A hand-turned plastic nut on a cylinder hone needs a metal core to run on its spindle. The spindle's M10 x 1 thread is 18 mm long, measured from a stop clip at its front to an 11 mm shoulder at its rear, with 1 mm of run-out at that shoulder. The core must travel 10 mm and touch both stops with its end faces. Plastic is moulded round it to a boss of 18 mm diameter, and must pass on 0.75 N m of torque and 320 N of rearward thrust without slipping. Make 20,000 a year, for use in oil and grit.

Eighteen millimetres of thread less 10 mm of travel fixes the length at 8 mm. The last millimetre at the rear is counterbored to 10.2 mm, so the core passes over the run-out and lands on the shoulder. That leaves seven turns of thread, ample for 320 N.

The outside is a 12.5 mm cylinder with a hexagon band, 13 mm across flats and 4 mm long, at mid-length. Its corners stand 1.25 mm proud of the cylinder and carry the torque; its end faces carry the thrust both ways. Over the corners it measures 15 mm, which leaves 1.5 mm of plastic inside the boss.

I cold form it from C10C, pierce and tap it, and plate it with zinc. Plain round ends let the mould seal on the steel.

CAD program (FreeCAD, mm):

```python
"""Nut insert. The hexagon band carries torque and thrust; the counterbore clears the run-out of the spindle's thread."""

import math

import FreeCAD as App
import Part
from FreeCAD import Vector

THREAD_D = 10
THREAD_PITCH = 1
INSERT_L, INSERT_D, INSERT_MOUTH, BAND_AF, BAND_L = 8, 12.5, 10.2, 13, 4

band_r = BAND_AF / 2 / math.cos(math.pi / 6)
band_z = (INSERT_L - BAND_L) / 2
corners = [
    Vector(band_r * math.cos(i * math.pi / 3), band_r * math.sin(i * math.pi / 3), band_z)
    for i in range(6)
]
band = Part.Face(Part.makePolygon(corners + [corners[0]])).extrude(Vector(0, 0, BAND_L))

bore = Part.makeCylinder(THREAD_D / 2, INSERT_L)
mouth = Part.makeCylinder(INSERT_MOUTH / 2, THREAD_PITCH, Vector(0, 0, INSERT_L - THREAD_PITCH))

body = Part.makeCylinder(INSERT_D / 2, INSERT_L).fuse(band)
body = body.cut(bore).cut(mouth).removeSplitter()

result = body
Part.show(result)
```
